We need the first pinion of a servo's gear train, fixed on the motor shaft for life. Heights count from the motor's front face. The shaft is 1.5 mm across and ends at 3.7 mm; a bearing boss on the motor reaches up to 1.5 mm. The pinion turns in a hole 3.8 mm across that is closed at 4.1 mm.

It drives a nylon wheel of 62 teeth, module 0.25, pressure angle 20°, profile shift -0.7 and addendum 0.55 modules. The centres are 9.0 mm apart, and the wheel's face runs from 2.1 to 3.2 mm. Backlash is 0.05 mm, shared equally.

The motor runs at up to 16,500 rpm and gives 2.2 mN m at stall, in surroundings of up to 60 °C. Yearly need: 500,000.

Centres of 9.0 mm at module 0.25 make 72 teeth in all, so the pinion has 10. So few teeth need a positive shift: +0.7, matching the wheel, with a long addendum of 1.5 modules. The tip circle is then 3.25 mm, inside the 3.8 mm hole.

The root circle is only 2.1 mm, which leaves 0.3 mm of wall round the shaft. Brass holds a press fit in that wall, where a plastic would creep and slip. The bore is 1.49 mm, with a 0.1 mm lead-in at one end.

Drawn pinion wire brings the teeth with it. The bar is fed through a lathe, and each pinion is faced, drilled, reamed and parted off, which suits the volume.

It is 2.0 mm long and sits flush with the shaft's end, so it clears the boss by 0.2 mm and covers the whole wheel face. Tooth force is 2.2 / 1.25 = 1.8 N, which is slight for brass.

The model, in FreeCAD:

```python
"""Motor pinion. Heights count from its end toward the motor, which lies 1.7 mm above the motor's front face."""

import math
import FreeCAD as App
import Part
from FreeCAD import Vector

MODULE, PINION, ANGLE, SHIFT = 0.25, 10, 20, 0.7
PINION_ADDENDUM, WHEEL_ADDENDUM, BACKLASH = 1.5, 0.55, 0.05
ROOT_CLEARANCE = 0.25  # modules
PINION_H, PINION_BORE, PINION_CHAMFER = 2.0, 1.49, 0.1  # pressed on until it is flush with the shaft's end


def polar(radius, radians):
    return Vector(radius * math.cos(radians), radius * math.sin(radians), 0)


def teeth(module, count, angle, shift, addendum, mate_addendum, backlash):
    """Spur teeth with involute flanks and round roots, thinned by half the backlash. A tooth lies on +x."""
    angle = math.radians(angle)
    pitch_r, step = module * count / 2, 2 * math.pi / count
    base_r, tip_r, root_r = pitch_r * math.cos(angle), pitch_r + module * addendum, pitch_r - module * (mate_addendum + ROOT_CLEARANCE)
    thick = module * (math.pi / 2 + 2 * shift * math.tan(angle)) - backlash / 2

    def half(r):
        roll = math.acos(min(base_r / r, 1))
        return thick / (2 * pitch_r) + math.tan(angle) - angle - math.tan(roll) + roll

    foot_r = max(base_r, root_r + 0.3 * module)
    flank = [foot_r, (foot_r + tip_r) / 2, tip_r]
    edges = []
    for k in range(count):
        a = k * step
        rise, fall = [polar(r, a - half(r)) for r in flank], [polar(r, a + half(r)) for r in flank[::-1]]
        curves = [Part.Arc(*rise), Part.LineSegment(rise[-1], fall[0]), Part.Arc(*fall),
                  Part.Arc(fall[-1], polar(root_r, a + step / 2), polar(foot_r, a + step - half(foot_r)))]
        edges += [c.toShape() for c in curves]
    return Part.Face(Part.Wire(edges))


def mouth(d, size):
    """The lead-in chamfer of a hole that opens at z = 0 and runs up."""
    return Part.makeCone(d / 2 + size, d / 2 - 0.05, size + 0.05)


profile = teeth(MODULE, PINION, ANGLE, SHIFT, PINION_ADDENDUM, WHEEL_ADDENDUM, BACKLASH)
pinion = profile.extrude(Vector(0, 0, PINION_H))
pinion = pinion.cut(Part.makeCylinder(PINION_BORE / 2, PINION_H))
pinion = pinion.cut(mouth(PINION_BORE, PINION_CHAMFER))

result = pinion
Part.show(result)
```
